- Joins crossbar and stem of a practice scooter's handlebar; part of it shows.
- Datum: the stem's top face, z = 0, on its axis. The crossbar runs along y.
- Stem: tube 31.75 mm outside, 28.35 mm inside. It has four 5.3 mm holes for M5 × 10 screws, facing +y and −y, at z = −11 and −29.
- Crossbar: 22.2 mm tube, axis at z = 15, with an 8.5 mm hole in the middle of its underside. Behind the hole lies an M8 thread. An M8 × 60 bolt should reach z = 20.4; its washer is 1.6 mm thick.
- Loads on the bar: 400 N down at y = 159, 500 N up, 200 N fore and aft. It must not swivel, slide or roll.
- Sweat and knocks; 30,000 a year.

Saddle, collar and ribbed plug in one piece suit die casting at this volume. I use A380, painted black.

The plug is 28.1 mm across and 38 mm long. Its end discs lie 35 mm apart, so 64 Nm from one grip becomes 1.8 kN on each. Between them it is cored to a 3 mm web, a 5.5 mm rib, a 15 mm sleeve round the bolt and 10 mm bosses for four tapped M5 holes. A 34 mm collar takes the downward push and covers the stem's edge.

The saddle wraps the bar's lower 8 mm and stops it from swivelling. A groove in it leaves seats round the bolt and at both ends. The bolt enters from the plug's lower end, where the stem hides its head. At 20 Nm it clamps with 12.5 kN, which holds the bar against sliding and rolling. I expect the saddle to begin opening at 77 Nm, a modest margin to test.

The model, in CadQuery:

```python
"""T-connector."""

from math import radians, tan
import cadquery as cq

WALL = 3
EDGE = 1
CORNER_R = 0.8
SCREW_D = 5
STEM_D, STEM_TOP = 31.75, 584
STEM_WALL = 1.7
STEM_BORE = STEM_D - 2 * STEM_WALL
SCREW_DROPS = (11, 29)  # below the stem's top
BAR_D, BAR_Z = 22.2, 599
BOLT_CLEAR = 8.5
COLLAR_D, COLLAR_H, HORN_D, HORN_H = 34, 2.5, 26, 12
SHANK_L, SHANK_PLAY, SHANK_RIB, SLEEVE_D, SCREW_BOSS_D, HORN_LIP, CAST_DRAFT = 38, 0.25, 5.5, 15, 10, 1.8, 3
SHANK_R = (STEM_BORE - SHANK_PLAY) / 2
SCREW_POINTS = [(0, -drop) for drop in SCREW_DROPS]


def lean(height, angle):
    """How far a drafted wall leans over its height."""
    return height * tan(radians(angle))


def window(inset):
    """One pocket's outline, between rib and bosses, drawn in by the inset."""
    outer, inner = -STEM_D / 2 + inset, -SHANK_RIB / 2 - inset
    return (
        cq.Sketch()
        .push([((outer + inner) / 2, -SHANK_L / 2)])
        .rect(inner - outer, SHANK_L - 2 * WALL - 2 * inset)
        .reset()
        .push(SCREW_POINTS)
        .circle(SCREW_BOSS_D / 2 + inset, mode="s")
        .reset()
        .vertices()
        .fillet(CORNER_R - inset)
    )


def connector_body():
    """Without its holes. The collar's underside is z = 0: the plug hangs below it, the saddle stands above."""
    # coring between web, rib, discs and bosses
    depth = SHANK_R - WALL / 2
    floor = window(lean(depth, CAST_DRAFT)).moved(cq.Location(cq.Vector(0, 0, depth)))
    pockets = (
        cq.Workplane("XZ", origin=(0, SHANK_R, 0))
        .placeSketch(window(0), floor)
        .loft(ruled=True)
        .mirror("YZ", union=True)
        .mirror("XZ", union=True)
        .cut(cq.Workplane("XY").circle(SLEEVE_D / 2).extrude(-SHANK_L))
    )

    lip_r, slope = HORN_D / 2 - HORN_LIP, lean(HORN_H, CAST_DRAFT)
    # a groove in the saddle leaves a seat round the bolt and one at each end
    section = (
        cq.Sketch()
        .polygon([
            (0, -SHANK_L), (SHANK_R - EDGE, -SHANK_L), (SHANK_R, EDGE - SHANK_L), (SHANK_R, 0),
            (COLLAR_D / 2, lean(COLLAR_D / 2 - SHANK_R, CAST_DRAFT)), (COLLAR_D / 2, COLLAR_H), (HORN_D / 2, HORN_H),
            (lip_r, HORN_H), (lip_r - slope, 0), (SLEEVE_D / 2, 0), (SLEEVE_D / 2 - slope, HORN_H), (0, HORN_H),
            (0, -SHANK_L),
        ])
        .vertices(cq.selectors.BoxSelector((0, -1, -1), (lip_r, 1, 1)))
        .fillet(CORNER_R)
    )
    saddle = (
        cq.Workplane("XZ", origin=(0, 0, BAR_Z - STEM_TOP))
        .circle(BAR_D / 2)
        .extrude(COLLAR_D, both=True)
    )
    return (
        cq.Workplane("XZ")
        .placeSketch(section)
        .revolve(360, (0, 0, 0), (0, 1, 0))
        .cut(pockets)
        .cut(saddle)
    )


# tapped: the screws draw the stem's wall tight on their bosses
screw_holes = (
    cq.Workplane("XZ")
    .pushPoints(SCREW_POINTS)
    .circle(SCREW_D / 2)
    .extrude(SHANK_R, both=True)
)

connector = (
    connector_body()
    .faces("<Z")
    .workplane(origin=(0, 0, 0))
    .hole(BOLT_CLEAR)
    .cut(screw_holes)
)

result = connector
```
